One shaft, two jobs: it is the right half of a robot's elbow, and it also carries a levelling plate outside it. 1,000 a year.

All positions are distances to the right of the arm's middle plane.
- Upper arm, which the shaft must not turn in: 60 mm bore from 55 to 92. Behind it, inside the hollow arm, a loose disc and nut can be reached.
- Rotary seal on 70 mm diameter, from 99 to 109.
- Elbow bearing 30212, 60 mm bore, from 110, where the lower arm backs its outer ring, to 133.75. A 5 mm ring follows, then an M60×2 lock nut.
- Levelling plate: a ring from 152 to 164, then two 32010 bearings, 50 mm bore, at 164 to 184 and 202 to 222, then an M50×1.5 lock nut.

Both bearing sets are adjusted by their nuts, which are set with thread locker. Loads: 18 kN at 122 and 12 kN at 193, possibly in the same direction. The shaft goes in from outside.

The shaft sticks far out of the arm, so I size it at the arm's face: 18 kN × 0.030 m + 12 kN × 0.101 m = 1.75 kN·m, about 83 MPa on 60 mm. Quenched and tempered 42CrMo4 carries that with room for load reversals. It is turned, then ground on the fits, and plunge-ground on the collar, where the seal runs.

From the collar outward the diameters step down, so everything slides on from one side. The root is a 60 mm press fit. A 70 mm collar stops against the arm at 92, carries the seal, and ends at 109.5. That is about 2 mm short of the elbow bearing's inner ring, which must stay free for the nut to push it inward against the rollers. After the 60 mm journal come a relief groove and the M60×2 thread, then the 50 mm journal with its own relief and M50×1.5 thread, ending at 235.

The press fit alone shouldn't hold the shaft in. A 13.5 mm bore takes a long M12 bolt from outside, which draws the collar against the arm. Its head sinks into a 20 mm recess, 21 mm deep.

The model, in CadQuery:

```python
"""Right elbow shaft."""

import math
import cadquery as cq

TIGHT, SEATED = 0.08, 0.02  # on the ground shaft of a press fit, and 0.2% at most; on a ground journal (m5)
LUG_IN = 55
LUG_OUT = 92
ELBOW_SEAT = 110
PLATE_HUB = (152, 246)


def turned(profile):
    """The solid of a profile (radius, z) about Z."""
    return cq.Workplane("XZ").polyline(profile).close().revolve(360, (0, 0, 0), (0, 1, 0))


def eased(profile):
    """A profile whose corners (radius, z, chamfer) are chamfered."""
    points = []
    for a, b, c in zip([profile[-1], *profile], profile, [*profile[1:], profile[0]]):
        toward = lambda p: tuple(round(v + (w - v) * b[2] / math.dist(p[:2], b[:2]), 4) for v, w in zip(b[:2], p[:2]))
        points += [toward(a), toward(c)] if len(b) > 2 else [b]
    return points


TAPER_ELBOW, TAPER_LINK = (60, 110, 23.75), (50, 80, 20)  # 30212, 32010
ELBOW_CONE = ELBOW_SEAT + TAPER_ELBOW[2]
ELBOW_NUT = ELBOW_CONE + 5
LINK_CUPS = (PLATE_HUB[0] + 32, PLATE_HUB[1] - 44)
LINK_NUT = LINK_CUPS[1] + TAPER_LINK[2]
RELIEF = 4
LINK_END = LINK_NUT + 13


def tight(d):
    return (d + min(TIGHT, d / 500)) / 2


def journal(d):
    return (d + SEATED) / 2


def nut_end(d, pitch, nut, end):
    """The end of a journal: a relief under the face of the lock nut, and the nut's thread."""
    root = d / 2 - 0.8 * pitch
    return [(journal(d), nut - RELIEF / 2), (root, nut - RELIEF / 2), (root, nut + RELIEF / 2), (d / 2, nut + RELIEF / 2), (d / 2, end, 0.8 * pitch)]


ELBOW_ROOT = [(tight(60), LUG_IN + 1, 1), (tight(60), LUG_OUT), (35, LUG_OUT), (35, ELBOW_SEAT - 0.5, 1), (journal(60), ELBOW_SEAT - 0.5)]
ELBOW_BOLT_SEAT = LINK_END - 21  # the right shaft's bolt goes in from outside
PROFILE = [(6.75, LUG_IN + 1), *ELBOW_ROOT, *nut_end(60, 2, ELBOW_NUT, PLATE_HUB[0]), (journal(50), PLATE_HUB[0]), *nut_end(50, 1.5, LINK_NUT, LINK_END),
           (10, LINK_END), (10, ELBOW_BOLT_SEAT), (6.75, ELBOW_BOLT_SEAT)]

result = turned(eased(PROFILE))
```
